At the rear of a kicker's solenoid, the magnetic flux has to cross from a steel tube, 60 mm outside and 52 mm inside, into a sliding plunger of 30 mm. Design the end plate that does this and holds the rear of the coil. The axis is 48 mm above the chassis plate, through which M4 screws come up at ±12 mm, 4 mm behind the tube's end. The coil former's 34 mm neck runs through the part and ends 8 mm behind the tube. Two coil leads come out in 5 mm insulating bushes, 10 mm apart and 21.5 mm above the axis. A return spring, 37 mm outside, presses on the rear with up to 37 N. One is needed for each of six robots a year.

The load is small, so the magnetic path sets the part. I mill it from mild steel, 8 mm thick and flush with the neck's end. Round a 30 mm plunger that gives 3.14 x 30 x 8 = 754 mm² for the flux to enter, against 707 mm² in the plunger itself, so the plate is not the narrow place.

The bore is 34.1 mm, a close fit on the neck, because every bit of air between plate and plunger costs pull. The upper half is a 64 mm round that covers the tube's end by 2 mm all round. Below the axis it runs straight down, 64 mm wide, to stand on the chassis, with two M4 threads in its foot.

The two 5 mm lead holes lie 22 mm from the axis. There they stay inside the tube's bore, 26 mm in radius, and 1 mm clear of the spring's outside. The steel is blackened.

The part in OpenSCAD (millimetres):

```openscad
/*
Rear pole. The origin lies on the coil's axis at the tube's end; y is up, z rearward.

PLATE_TOP and COIL_Z are heights from the floor: the foot stands at y = -48.
*/

$fn = 96;

PITCH = [[2.5, 0.45], [3, 0.5], [4, 0.7], [5, 0.8], [6, 1.0], [8, 1.25]];  // ISO 261 coarse
PLATE_TOP = 92;
COIL_Z = 140;
POLE_T = 8;
POLE_W = 64;
POLE_FEET = [-12, 12];
BOBBIN_D = 34;
COIL_WAY = [5, 21.5];
COIL_WAY_D = 5;
SIDES = [1, -1];
EPS = 0.01;

module hole(d, depth) {
    translate([0, 0, -depth])
        cylinder(d = d, h = depth + EPS);
}

// A blind thread, drilled three pitches deeper.
module tapped(d, depth) {
    pitch = lookup(d, PITCH);
    hole(d, depth);
    hole(d - pitch, depth + 3 * pitch);
}

module pole_feet() {
    for (x = POLE_FEET)
        translate([x, PLATE_TOP - COIL_Z, POLE_T / 2])
            rotate([90, 0, 0])
                tapped(4, 9);
}

module pole() {
    difference() {
        linear_extrude(POLE_T) {
            circle(d = POLE_W);
            translate([-POLE_W / 2, PLATE_TOP - COIL_Z])
                square([POLE_W, COIL_Z - PLATE_TOP]);
        }
        translate([0, 0, POLE_T]) {
            hole(BOBBIN_D + 0.1, POLE_T + EPS);
            for (s = SIDES)
                translate([s * COIL_WAY[0], COIL_WAY[1], 0])
                    hole(COIL_WAY_D, POLE_T + EPS);
        }
        pole_feet();
    }
}

pole();
```
